- Winds the cord of one artificial muscle in a humanoid robot.
- Datum: the gearhead's face. The shaft is 3 mm across and 12 mm long, with a flat 1 mm from its axis. A 4 mm plate covers the face.
- The outer end runs in a fixed plain bush, 5 mm bore, from 13.5 to 18.5 mm.
- Room round the axis: 15 mm in diameter.
- The cord is 0.8 mm thick and leaves at about 10 mm height. It pulls 53 N, at peak 106 N, and must move at least 31.5 mm/s at some 55 rpm.
- At least 100 mm of cord should fit in one layer.
- A worn cord must be replaced from the side, with the pulley still on its shaft.
- 92 pieces a year, indoor use.

On a core of 10 mm the cord's middle runs at 11 mm diameter, so 55 rpm gives 31.7 mm/s, just over what the brief asks. The groove is 3.5 mm wide and holds four turns side by side, 4 × 34.6 = 138 mm of cord, between 14 mm flanges.

The peak torque is 106 × 5.5 = 0.58 N m. An M2.5 set screw in the hub bears on the shaft's flat and carries it. Opposite the screw, a 2.6 mm pocket opens in the hub's rim. The cord's knot lies in it, and a 1 mm hole leads the cord into the groove, so tweezers can change it from the side.

The outer end is a 4.97 mm journal that reaches to 18.3 mm. It carries about two thirds of the pull, which would otherwise all bend the gearhead's shaft.

Everything but three small holes is round about one axis, so I turn it from 6061-T6 bar. Bore and journal are cut true to each other, and aluminium holds the thread.

CAD program (build123d, mm):

```python
"""Pulley. The cord's knot lies in a pocket that opens in the hub's rim, so that a cord is renewed with the pulley on its shaft."""

from build123d import *

UP = (0, 0, 1)
BACK = (0, 1, 0)
PULLEY_D, PULLEY_CORE, PULLEY_BORE = 14, 10, 3.02
KNOT_HOLE, KNOT_POCKET = (1, 5.6), (2.6, 6.4, 3.6)  # diameter, from the axis; diameter, height, depth from the rim
PULLEY_Z = (4.5, 8.5, 12, 13)  # hub, core, flange, end: above the gearhead's face
SET_SCREW, SET_SCREW_Z = (2.5, 4), 6.5
JOURNAL = (4.97, 18.3)


def aim(at, z, y=None):
    """A place whose z points along z, and whose y leans toward y."""
    z = Vector(z).normalized()
    y = Vector(y or (UP if abs(z.Z) < 0.9 else BACK))
    return Plane(at, x_dir=y.cross(z), z_dir=z).location


def peg(d, z0, z1, place=Location()):
    return Solid.make_cylinder(d / 2, z1 - z0, Plane((0, 0, z0))).moved(place)


def cone(d0, d1, z0, z1, place=Location()):
    return Solid.make_cone(d0 / 2, d1 / 2, z1 - z0, Plane((0, 0, z0))).moved(place)


def turned(profile):
    """Revolves (r, z) corners about z in the open BuildPart."""
    revolve(Face(Wire.make_polygon([(r, 0, z) for r, z in profile])), Axis.Z)


journal = True

hub, core, flange, end = PULLEY_Z
r, c, bore, neck, tip = PULLEY_D / 2, PULLEY_CORE / 2, PULLEY_BORE / 2, JOURNAL[0] / 2, JOURNAL[1]
top = [(neck, end), (neck, tip - 0.3), (neck - 0.3, tip), (bore, tip)] if journal else [(bore, end)]
d, height, deep = KNOT_POCKET
pocket = aim((0, -r, height), BACK)
with BuildPart() as pulley:
    turned([(bore, hub), (r, hub), (r, core), (c, core), (c, flange), (r, flange), (r, end - 0.3), (r - 0.3, end), *top])
    add([peg(SET_SCREW[0], 0, r + 1, aim((0, 0, SET_SCREW_Z), BACK)), peg(KNOT_HOLE[0], hub, core + 0.5, Pos(0, -KNOT_HOLE[1])),  # M2.5
         peg(d, 0, deep, pocket), cone(d, 0, deep, deep + 0.3 * d, pocket)], mode=Mode.SUBTRACT)

result = pulley.part
```
